- Job: lock a side plate that slides across a table, and end its travel both ways.
- Datum: the axis of an M6 lock screw standing in the table, and the table's top.
- Side plate: its outer face stands 19 to 36 mm from the screw and must be able to use exactly that range. Its lower edge is 25 mm above the table. It has two M4 threads 30.5 mm up, at -13 and +3 mm along the plate.
- Pinion: 18 mm across, its axis at +19 mm along the plate and 32 mm up. With the plate fully in, it sticks out 7 mm past the outer face.
- The table's edge is 41 mm beyond the screw.
- Load: 20 N in normal setting. If someone forces the adjusting knob at an end stop, about 0.8 kN.
- One key must lock and free it. 20 a year.

A locked slide with two end stops needs only an angle with a slot. I laser-cut it from 5 mm S355 and bend it once, which needs no tool of its own. It is 40 mm wide, with legs of 45 and 36 mm.

The slot is 6.6 mm wide with its end centres 16.4 mm apart. Adding the screw's 0.6 mm play gives the 17 mm of travel, so the slot's ends are the stops.

Two 4.5 mm holes take the plate's screws. The upright leg is cut away above 22 mm on the pinion's side, which leaves 1 mm round the teeth.

The forced load sets the sheet's thickness. At the screw holes about 20 mm of the leg's width remains. In 3 mm sheet that gives 800 N x 29 mm / (20 x 3² / 6) = 770 MPa, far above the steel's 355: a forced knob would bend the foot, and its end stops would shift. In 5 mm sheet it is 800 N x 28 mm / (20 x 5² / 6) = 270 MPa, which the steel bears. In normal setting the stress is about 7 MPa.

CAD program (build123d, mm):

```python
"""Slotted foot.

The origin lies on the table's top at the side plate's outer face, in line with the lock screw.
x points from the plate to the screw, y along the plate, z up.
"""

from dataclasses import dataclass
from math import cos, radians, sin
from build123d import *

LEFT = (-1, 0, 0)
FOOT = (Align.CENTER, Align.CENTER, Align.MIN)
CLEARANCE = {3: 3.4, 4: 4.5, 5: 5.5, 6: 6.6, 8: 9, 10: 11, 16: 18}
COUNTERBORE = {3: 6.5, 4: 8, 5: 9.5, 6: 11, 8: 15, 16: 26}
LEAD_IN = 0.5
BASE_TOP = 65
TABLE_GAP = 81
TABLE_T = 12
TABLE_UNDER = BASE_TOP + TABLE_GAP
TABLE_TOP = TABLE_UNDER + TABLE_T
GUIDE_SEAT = 1
CARRIAGE_H = 16
SADDLE = (34, 46, 10)
PLATE_Y = 38
PLATE_T = 10
PLATE_H = 45
NARROWER, WIDER = 12, 5
GUIDE_Z = TABLE_TOP - GUIDE_SEAT
SADDLE_Z = GUIDE_Z + CARRIAGE_H
PLATE_Z = SADDLE_Z + SADDLE[2]
PLATE_TOP = PLATE_Z + PLATE_H
PLATE_OUT = PLATE_Y + PLATE_T
RAIL_H = 11
GROOVE_Z = 8
RAIL_Z = PLATE_TOP - RAIL_H
FOOT_X, FOOT_W, FOOT_L, FOOT_H, FOOT_T, FOOT_CORNER, FOOT_SCREW_X, FOOT_SCREW_Z, LOCK_Y = -20, 40, 45, 36, 5, 1.5, (-33, -17), 5.5, -72  # FOOT_T bears a forced knob at the end stops
AXIS_X = 25
ROLLER_D = 40
AXIS_Z = RAIL_Z + GROOVE_Z - ROLLER_D / 2
MODULE = 1
ROLLER_TEETH = 44
PINION_TEETH = 16
PINION_WAY = 20
PINION_BEARING = 210


def toward(x, z, distance, bearing):
    return x + distance * cos(radians(bearing)), z + distance * sin(radians(bearing))


PINION_X, PINION_Z = toward(AXIS_X, AXIS_Z, MODULE * (ROLLER_TEETH + PINION_TEETH) / 2, PINION_BEARING)


@dataclass(frozen=True)
class Holes:
    """Like holes, from their mouths along way; seat is a counterbore's diameter and depth."""
    kind: str
    d: float
    spots: list
    way: tuple
    depth: float
    through: bool = True
    seat: tuple = None
    pitch: float = 0

    @property
    def core_depth(self):
        return self.depth + 3 * self.pitch


def clearance(m, spots, way, depth, sunk=0):
    return Holes("drilled", CLEARANCE[m], spots, way, depth, seat=(COUNTERBORE[m], sunk) if sunk else None)


def drill(*groups):
    """Cuts holes into the part that is being built."""
    for h in groups:
        with Locations(*[Plane(spot, z_dir=h.way) for spot in h.spots]):
            Cylinder(h.d / 2, h.depth, align=FOOT, mode=Mode.SUBTRACT)
            if h.seat:
                Cylinder(h.seat[0] / 2, h.seat[1], align=FOOT, mode=Mode.SUBTRACT)
            if h.kind == "tapped" and not h.through:
                Cylinder(round(h.d - h.pitch, 1) / 2, h.core_depth, align=FOOT, mode=Mode.SUBTRACT)
            if h.kind == "reamed" and h.d >= 8:
                Cone(h.d / 2 + LEAD_IN, h.d / 2, LEAD_IN, align=FOOT, mode=Mode.SUBTRACT)
                if h.through:
                    with Locations((0, 0, h.depth - LEAD_IN)):
                        Cone(h.d / 2, h.d / 2 + LEAD_IN, LEAD_IN, align=FOOT, mode=Mode.SUBTRACT)


def slab(x, y, z, mode=Mode.ADD):
    """A box between pairs of coordinates, in the part that is being built."""
    with Locations((min(x), min(y), min(z))):
        Box(abs(x[1] - x[0]), abs(y[1] - y[0]), abs(z[1] - z[0]), align=Align.MIN, mode=mode)


def angle_section(long, high, t):
    """An L with its outer corner at the origin, bent at a radius of one thickness."""
    with BuildSketch() as bent:
        Polygon((0, 0), (long, 0), (long, t), (t, t), (t, high), (0, high), align=None)
        fillet(bent.vertices().sort_by_distance((0, 0, 0))[0], 2 * t)
        fillet(bent.vertices().sort_by_distance((t, t, 0))[0], t)
    return bent.sketch


LOCK_SLOT = (-LOCK_Y - PLATE_OUT - WIDER, -LOCK_Y - PLATE_OUT + NARROWER)
LOCK_SLOT_W, LOCK_SLACK = CLEARANCE[6], (CLEARANCE[6] - 6) / 2
FOOT_SCREWS = clearance(4, [(FOOT_T, x - FOOT_X, PLATE_Z + FOOT_SCREW_Z - TABLE_TOP) for x in FOOT_SCREW_X], LEFT, FOOT_T)
FOOT_NOTCH = (PINION_X - PINION_WAY / 2 - FOOT_X, PINION_Z - PINION_WAY / 2 - TABLE_TOP)  # clears the pinion's end when the plate is fully in

with BuildPart() as foot:
    extrude(Plane.XZ * angle_section(FOOT_L, FOOT_H, FOOT_T), FOOT_W / 2, both=True)
    chamfer(foot.edges().filter_by(Axis.Z).group_by(Axis.X)[-1], FOOT_CORNER)
    with BuildSketch():
        with Locations((sum(LOCK_SLOT) / 2, 0)):
            SlotCenterToCenter(NARROWER + WIDER - 2 * LOCK_SLACK, LOCK_SLOT_W)
    extrude(amount=FOOT_T, mode=Mode.SUBTRACT)
    slab((0, FOOT_T), (FOOT_NOTCH[0], FOOT_W / 2), (FOOT_NOTCH[1], FOOT_H), Mode.SUBTRACT)
    drill(FOOT_SCREWS)

result = foot.part
```
